- The bar by which one person pushes, pulls and steers a tray trolley.
- It sits in two end brackets with round sockets, 30.3 mm across and 16 deep. The socket floors are 465 apart, which leaves 433 free between the brackets.
- Its axis is 665 mm above the floor and 52 mm out from the trolley's end.
- Worst load: 600 N at mid-span, when a loaded trolley is jerked over a threshold.
- Held with bare hands all day, wiped down between hires, and scraped against walls and vans.
- 200 a year.

The sockets fix a 30 mm bar, 465 mm long, that butts on both socket floors. Wall and material are left to choose.

A 1.5 mm wall has a section modulus of 912 mm³. With 600 N in the middle of 433 mm the stress is 600 x 433 / 4 / 912 = 71 MPa, and the bar bends by about 0.4 mm. That is well inside what stainless 304 bears, so a solid bar would only add weight.

Painted steel would wear through where hands and walls rub it. Stainless needs no coat, and scratches can be polished out between hires. The tube is sawn square at both ends and polished. It has no holes, since the brackets enclose its ends.

CAD program (CadQuery, mm):

```python
"""Trolley handle, drawn upright along z from one end at z = 0; on the trolley it lies level, across the end."""

import cadquery as cq

HANDLE = (30, 1.5)
TROLLEY = (515, 1675, 690)
STILE = (30, 100, 2)
TROLLEY_SIDE = (TROLLEY[0] - STILE[0]) / 2


def plain_ring(bore, outside, start, end):
    return (
        cq.Workplane("XY")
        .workplane(offset=start)
        .circle(outside / 2)
        .circle(bore / 2)
        .extrude(end - start)
    )


def handle_length(screw_x):
    return 2 * (screw_x - 10)


result = plain_ring(HANDLE[0] - 2 * HANDLE[1], HANDLE[0], 0, handle_length(TROLLEY_SIDE))
```
